Cables for a robot's wrist run through a thin steel tube inside a hollow-shaft motor. The tube turns with the forearm, ±150° at up to 25 rpm. Its free end needs a rear bearing, and the cables need a smooth way out of it.

Datum: the back face of the motor's encoder, z outward.
- Tube: Ø20 outside, Ø18 inside, ends at z 5.
- Hollow motor shaft: Ø30, ends flush at z 0 and turns at 2,500 rpm. Nothing may touch it.
- Encoder: three M3 threads, 5 mm deep, on Ø43, first at 0°.
- Cables: a greased bundle of Ø11 that twists in the tube and turns off sideways behind it.

The side load is only the cables' pull. The bearing gets no oil of its own. Make 120 a year.

The bush rubs on steel without oil and guides moving cables, so it is acetal, turned from bar; one piece does both jobs.

The tube's end runs 4 mm deep in a Ø20.2 seat. At 25 rpm its surface moves at only 26 mm/s, and 0.2 mm of play keeps it free. The seat's floor is 1 mm beyond the tube's end. A recess of Ø32, 1 mm deep, keeps the flange off the fast shaft.

Behind the seat the bore narrows to Ø18, level with the tube's inside, so the cables cross a 1 mm gap but no step. It then flares to Ø28 over the last 6 mm, and they lean on that mouth where they turn off.

A flange of Ø52, 4 mm thick, takes the three M3 screws. The neck behind it is Ø35, which leaves room for their heads.

The model, in CadQuery:

```python
"""Tube bush. The rear bearing of the cable tube; its flared mouth keeps the cables off the tube's end."""

import cadquery as cq

LEAD_IN = 0.5
CLEARANCE = 3.4  # M3

ROLL_MOTOR_SHAFT = 30
ROLL_MOTOR_LENGTH = 46 + 20 + 16  # stator, brake, encoder
ROLL_MOTOR_AT = 26
SPINDLE_AT = 50
SPINDLE_WEB = (16, 37)
TUBE_D = 20
TUBE_BORE = 18
TUBE_LENGTH = 148
BUSH_D, BUSH_FLANGE, BUSH_NECK, BUSH_LENGTH, BUSH_PLAY = 52, 4, 35, 15, 0.2
BUSH_BOLT_CIRCLE, BUSH_BOLT_COUNT = 43, 3

BUSH_DEPTH = TUBE_LENGTH - SPINDLE_AT - SPINDLE_WEB[1] + ROLL_MOTOR_AT - ROLL_MOTOR_LENGTH + 1
BUSH_SEAT = TUBE_D + BUSH_PLAY

# corners (diameter, z), with a lead-in on each outside edge
BUSH_SECTION = [
    (ROLL_MOTOR_SHAFT + 2, 0),
    (BUSH_D - 2 * LEAD_IN, 0), (BUSH_D, LEAD_IN),
    (BUSH_D, BUSH_FLANGE - LEAD_IN), (BUSH_D - 2 * LEAD_IN, BUSH_FLANGE),
    (BUSH_NECK, BUSH_FLANGE),
    (BUSH_NECK, BUSH_LENGTH - LEAD_IN), (BUSH_NECK - 2 * LEAD_IN, BUSH_LENGTH),
    (TUBE_BORE + 10, BUSH_LENGTH),
    (TUBE_BORE + 5, BUSH_LENGTH - 1.5),
    (TUBE_BORE + 1.5, BUSH_LENGTH - 3.5),
    (TUBE_BORE, BUSH_LENGTH - 6),
    (TUBE_BORE, BUSH_DEPTH + LEAD_IN), (TUBE_BORE + 2 * LEAD_IN, BUSH_DEPTH),
    (BUSH_SEAT, BUSH_DEPTH),
    (BUSH_SEAT, 1 + LEAD_IN), (BUSH_SEAT + 2 * LEAD_IN, 1),
    (ROLL_MOTOR_SHAFT + 2, 1),
]

bush = (
    cq.Workplane("XZ")
    .polyline([(d / 2, z) for d, z in BUSH_SECTION])
    .close()
    .revolve(360, (0, 0, 0), (0, 1, 0))
)

holes = (
    cq.Workplane("XY")
    .polarArray(BUSH_BOLT_CIRCLE / 2, 0, 360, BUSH_BOLT_COUNT)
    .circle(CLEARANCE / 2)
    .extrude(BUSH_FLANGE)
)

result = bush.cut(holes)
```
